Where a drone's spray boom crosses its landing gear, three 18 mm tubes meet in one plane. The boom runs straight through; two rails meet it at right angles from front and rear and end 9.5 mm from its axis. Two of these pieces, one above and one below, enclose the crossing. The boom has 3.3 mm holes in its top and bottom at the crossing's centre, for locating it. A knock at the boom's end loads the joint with about 150 N vertically. Farm chemicals and sun reach it, and the boom must come out for repair. With two crossings per aircraft, 400 pieces are needed a year.

The two pieces can be the same part if each carries half of the fastening. On one side of the rails it has two 3.9 mm clearance holes; on the other, two posts 8.6 mm high with 3 mm pilot holes. Turned over, each half screws into the other's posts, so one cavity makes the whole joint. With 1 degree of draft the mould opens straight, without slides, which keeps it affordable for 400 a year.

Glass-filled PA6 is stiff enough to clamp and takes thread-forming screws. The shell is 3 mm thick round the tubes and reaches 25 mm from the centre each way, so it holds 15.5 mm of each rail. A 0.8 mm gap between the halves lets the screws pull them onto the tubes. Holes and posts stand 15 mm from both tube axes, to leave room for the heads of the 3.5 mm screws: a pan head up to 7 mm wide needs 3.5 mm beside the shell, and has 3.7 mm. At 14.5 mm it would have 3.2 mm, and catch on the shell before it seats.

A 3.1 mm peg in the middle enters the boom's hole and stops it sliding or turning. The rails are held by grip alone. Creep under the screws should be tested.

CAD program (CadQuery, mm):

```python
"""Cross half."""

import cadquery as cq

TUBE_D = 18
TEE_WALL = 3
TEE_GAP = 0.8
CROSS_REACH = 25
DRAFT = 1
TEE_BOSS_AT, TEE_BOSS_D, TEE_BOSS_H, TEE_POST_H, TEE_CLEAR, TEE_PILOT = 15, 8.5, 4, 9, 3.9, 3  # so far out, a 7 mm screw head clears the shell
PEG_D = 3.1
PEG_H = 2.2
SIDES = (-1, 1)
CROSS_SCREWS = [(TEE_BOSS_AT, side * TEE_BOSS_AT) for side in SIDES]


def screw_pins(screws):
    """The room of the clearance holes, and of the pilot holes opposite them."""
    pins = cq.Workplane("XY")
    for side, d, height in ((1, TEE_CLEAR, TEE_BOSS_H), (-1, TEE_PILOT, TEE_POST_H)):
        pins = pins.add(
            cq.Workplane("XY")
            .pushPoints([(side * x, y) for x, y in screws])
            .circle(d / 2)
            .extrude(height, taper=0.6 * DRAFT)
            .solids()
        )
    return pins.combine()


def cross(radius, reach):
    """Two round bars that cross at the origin, along X and Y."""
    return (
        cq.Workplane("YZ")
        .circle(radius)
        .extrude(reach, both=True)
        .union(cq.Workplane("XZ").circle(radius).extrude(reach, both=True))
    )


run = CROSS_REACH
screws = CROSS_SCREWS
pegs = (0,)

r, posts = TUBE_D / 2 + TEE_WALL, [(-x, y) for x, y in screws]
bosses = screws + posts

boss_bodies = (
    cq.Workplane("XY")
    .pushPoints(bosses)
    .circle(TEE_BOSS_D / 2)
    .extrude(TEE_BOSS_H, taper=DRAFT)
)
webs = (
    cq.Workplane("XY")
    .pushPoints([(x * 0.8, y * 0.8) for x, y in bosses])
    .rect(TEE_BOSS_D - 1.5, TEE_BOSS_D - 1.5)
    .extrude(TEE_BOSS_H, taper=DRAFT)
)
post_bodies = (
    cq.Workplane("XY", origin=(0, 0, TEE_BOSS_H))
    .pushPoints(posts)
    .circle(TEE_BOSS_D / 2 - 0.5)
    .extrude(TEE_POST_H - TEE_BOSS_H, taper=DRAFT)
)
envelope = (
    cq.Workplane("XY", origin=(0, 0, TEE_GAP / 2))
    .rect(2 * run, 2 * run)
    .extrude(r, taper=DRAFT)
)
peg_bodies = (
    cq.Workplane("XY", origin=(0, 0, TUBE_D / 2))
    .pushPoints([(0, y) for y in pegs])
    .circle(PEG_D / 2)
    .extrude(-PEG_H, taper=DRAFT)
)

result = (
    cross(r, run)
    .union(boss_bodies)
    .union(webs)
    .union(post_bodies)
    .intersect(envelope)
    .cut(cross(TUBE_D / 2, 2 * run))
    .cut(screw_pins(screws))
    .union(peg_bodies)
)
```
